360 pins a year are needed for the universal joints of a motion platform. Each pin joins a leg's fork to the joint's cross and must go in and out by hand.

Datum: the middle of the fork.
- The fork's ears have 17 mm bores. Their inner faces are 38.2 mm apart and their outer faces 66 mm.
- Between them lies a hardened race, 38.1 mm long, with a 17 mm bore.
- A slotted round nut, M16 x 1.5, 7 mm thick, bears on each ear's outer face. Tightened to 35 N m, the nuts draw the ears in on the race.
- The leg pushes and pulls square to the pin with up to 8.1 kN, reversing all day.
- The joint is greased and stands indoors.

Reversing load and nut tension call for a tough steel. The needles run on the race, so the pin itself need not be hard. Tempered 42CrMo4 bar fits, turned and then ground between centres.

The shank is 16.99 mm in diameter, which slides in a 17 mm bore. Bending governs: with the load spread over the race and the ears' middles 52 mm apart, it is 4,050 × (26 - 9.5) = 67 N m, or 139 MPa if the race gives no help.

The shank ends at ±30.5 mm, 2.5 mm inside the ears' outer faces. Each nut therefore meets the ear and never the pin's shoulder, and can draw the ear in. The threads run out to ±41.5 mm, past the nuts.

The thinnest section is the 13.8 mm thread relief. The nuts pull with about 35 / (0.2 × 0.016) = 10.9 kN, which gives 73 MPa there. The relief's bottom corners run out at 45° against cracks.

The model, in OpenSCAD:

```openscad
// Fork pin.

$fn = 96;

RELIEF = 3;  // width of the threads' reliefs
RELIEF_DEPTH = 2.2;  // on the diameter
JOURNAL_PLAY = 0.01;  // g6: the shank is this much smaller than the bores of ears and race, so that it slides in by hand
CENTRE_HOLE = 3;  // depth of the 60 degree centres on which cross and pin are ground
PIN_BORE = 17;
PIN_THREAD = 16;
PIN_SHOULDER = 30.5;
PIN_END = 41.5;
PIN_D = PIN_BORE - JOURNAL_PLAY;
PIN_RELIEF_SLOPE = 1;  // the reliefs' flanks run out at 45 degrees, against cracks
SHOULDER_CHAMFER = 0.3;
END_CHAMFER = 1;

relief_r = (PIN_THREAD - RELIEF_DEPTH) / 2;
relief_end = PIN_SHOULDER + RELIEF;

// The upper half of the section as (radius, z), from the shank to the tip of the centre hole
PIN_OUTSIDE = [
    [PIN_D / 2, PIN_SHOULDER - SHOULDER_CHAMFER],
    [PIN_D / 2 - SHOULDER_CHAMFER, PIN_SHOULDER],
    // relief
    [relief_r + PIN_RELIEF_SLOPE, PIN_SHOULDER],
    [relief_r, PIN_SHOULDER + PIN_RELIEF_SLOPE],
    [relief_r, relief_end - PIN_RELIEF_SLOPE],
    [relief_r + PIN_RELIEF_SLOPE, relief_end],
    // thread
    [PIN_THREAD / 2, relief_end],
    [PIN_THREAD / 2, PIN_END - END_CHAMFER],
    [PIN_THREAD / 2 - END_CHAMFER, PIN_END],
    // centre hole
    [CENTRE_HOLE * tan(30), PIN_END],
    [0, PIN_END - CENTRE_HOLE]
];

// The section between a line of (radius, z), its mirror image below z = 0 and the axis
module half_section(line) {
    polygon(concat(
        line,
        [for (i = [len(line) - 1 : -1 : 0]) [line[i][0], -line[i][1]]]
    ));
}

module pin() {
    rotate_extrude()
        half_section(PIN_OUTSIDE);
}

pin();
```
